A stepper behind a 6 mm steel plate turns an 8 mm lead screw that shifts a battery. The motor's own bearings mustn't carry the push, 190 N at most, either way. Design what holds the thrust bearings, on the plate's front.

All from the plate's front face and the screw's axis: the plate has a reamed 22.1 mm hole, and the motor's pilot fills its rear 2 mm. Four M3 threads lie on a 25.5 mm radius, 90° apart. The motor's countersunk screws are flush with the face. The bearings are two F688, 8 × 16 × 5 mm, with flanges 18 mm across and 1.1 mm thick. One collar on the screw, 14 mm across, turns in the first 12 mm; the other runs outside, ahead of the bearings. The moving nut block comes to within 29 mm of the plate; a recess in it, 17 mm across and 12 mm deep, takes the outer collar. Cable edging starts 30.8 mm to either side. Dry air, ten a year.

The two bearings push in opposite directions, so each needs a shoulder facing its own way. I let their flanges do it: a 16 mm seat, 13 mm long, with one flange against its inner end and one against its outer end. Thrust either way goes through a flange into the housing, and no clips are needed.

It is turned from 6061-T6. A 22 mm spigot, 3.5 mm long, enters the same hole as the motor's pilot and leaves 0.5 mm between them. Spigot and bearing seat are cut in one chucking, so the screw runs true to the motor.

Behind the seat the bore opens to 19 mm for the collar. The flange is 60 mm across, just inside the cable edging, and 3 mm thick. The body is 42 mm, which leaves room for the M3 heads, and tapers at the nose. With the outer bearing's flange it ends at 27.1 mm, 1.9 mm short of the nut block.

The part in CadQuery (millimetres):

```python
"""Screw housing."""

import cadquery as cq

CLEAR = {2: 2.4, 3: 3.4, 4: 4.5, 5: 5.5, 6: 6.6, 8: 9}
BREAK = 0.4  # edge break
STEPPER_PILOT_R = 11
HOUSING_FLANGE_R, HOUSING_FLANGE_T, HOUSING_R, HOUSING_BODY, HOUSING_L, HOUSING_STEP = 30, 3, 21, 19, 26, 13
HOUSING_SCREW_R = 25.5
THRUST_BEARING, THRUST_FLANGE = (16, 5), (18, 1.1)  # F688


def eased(r, z0, z1, edge=BREAK):
    """A plain cylinder's wall with both edges broken; a negative edge for a bore."""
    return [(r - edge, z0), (r, z0 + abs(edge)), (r, z1 - abs(edge)), (r - edge, z1)]


HOUSING_OUTER = [(STEPPER_PILOT_R - BREAK, -3.5), (STEPPER_PILOT_R, BREAK - 3.5), (STEPPER_PILOT_R, 0), *eased(HOUSING_FLANGE_R, 0, HOUSING_FLANGE_T),
                 (HOUSING_R, HOUSING_FLANGE_T), (HOUSING_R, HOUSING_BODY), (STEPPER_PILOT_R, HOUSING_L)]
HOUSING_INNER = [(THRUST_FLANGE[0] / 2 + 0.5, -3.5), (THRUST_FLANGE[0] / 2 + 0.5, HOUSING_STEP), *eased(THRUST_BEARING[0] / 2, HOUSING_STEP, HOUSING_L, -0.3)]

housing = (
    cq.Workplane("XZ")
    .polyline(HOUSING_OUTER + HOUSING_INNER[::-1])
    .close()
    .revolve(360, (0, 0), (0, 1))
    .copyWorkplane(cq.Workplane("XY", origin=(0, 0, HOUSING_FLANGE_T)))
    .polarArray(HOUSING_SCREW_R, 0, 360, 4)
    .hole(CLEAR[3], HOUSING_FLANGE_T)
)

result = housing
```
